For the sack gripper we still need the bar that joins a claw's tines to its two arms. There are two claws per gripper, hence 400 bars a year.

Measured along the bar from its middle, the arms are 9.5 mm thick with their outer faces at ±96 mm, and they bear on the bar's inner face over 40 mm of height from its top edge. Five tines of 12 mm rod stand on the outer face at 0, ±108 and ±216 mm, matching the gaps of a roller table. Each starts 10 mm below the top edge and needs about 40 mm of seam.

With the claw pressed shut, each tine twists the bar with 12 N m and pulls it down with 110 N. Wet fertiliser and scrapers are part of daily life.

The tines need 10 + 40 mm of height, so the bar is 50 mm high. At 470 mm it ends 13 mm beyond the outer rods, enough for their welds.

Twist governs the thickness. Outside each arm the bar carries two tines, together 24 N m. For a 50 x 8 mm section that is about 25 MPa, and the downward pull adds only a few more. So 8 mm is strong enough and is thick enough to weld 12 mm rod to without burning through.

The shape is therefore a plain rectangle, a stock size of flat bar in 304 stainless, which needs no paint to survive fertiliser. It is sawn to length and left without holes: arms and tines are welded on, and nothing on it can work loose or trap product.

CAD program (CadQuery, mm):

```python
"""Tine bar."""

import cadquery as cq

TINE_BAR = (8, 470, 50)

length = TINE_BAR[1]
width = TINE_BAR[0]
height = TINE_BAR[2]

result = cq.Workplane("XY").box(length, width, height)
```
